Each kick of a solenoid must end on rubber, not on metal. This piece sits on the plunger's tail and meets a cushion at either end of the stroke. Datum: the plunger's axis.

- Plunger: 25 mm across, with an M6 thread in its rear end
- Ahead: a cushion ring, 45 mm outside and 33 mm inside; 4 kN at the end of an empty shot, pulling the plunger away from this piece
- Also ahead: a return spring, 26.9 mm inside and 30.5 mm outside, pushing with 9 to 41 N
- Behind: a buffer ring, 29 mm outside and 15 mm inside, which needs a flat face
- Distance between the two facing surfaces of plunger and rear buffer: 6 mm
- Two rods run alongside, their near sides 26 mm from the axis
- Six a year

A plain disc does all of this. At 44 mm across it covers nearly the whole cushion and clears the rods by 4 mm. The spring bears on the same face, inside the cushion.

The given 6 mm is enough. In an empty shot the cushion holds the rim back while the screw pulls the middle forward. Across a diameter, that bends the disc with about 18 N m, or 90 MPa on average after the screw hole is taken out. The stress is highest at the edge of the hole, though: for a round plate held near its rim and pulled under the screw's head, it is about 2 × 4000 N / (6 mm)², or 220 MPa. Mild steel S235 yields at 235 MPa, a factor of only 1.1, which is too little for repeated blows. The disc must therefore be cut from S355, which yields at 355 MPa and gives a factor of 1.6 at the same thickness.

The one M6 screw is countersunk, so the rear face stays flat; its head, 13.4 mm across, lies within the buffer's 15 mm bore.

The disc is laser-cut from plate, drilled and countersunk. Tumbling takes off the edges that would cut the cushion, and blackening slows rust.

The model, in CadQuery:

```python
"""Plunger stop."""

import cadquery as cq

CLEAR = {6: 6.6}  # ISO 273 medium
CUSHION_D = 45
STOP_T = 6

result = (
    cq.Workplane("XY")
    .circle((CUSHION_D - 1) / 2)
    .extrude(STOP_T)
    .faces(">Z")
    .workplane()
    .cskHole(CLEAR[6], 2.24 * 6, 90)  # ISO 10642
)
```
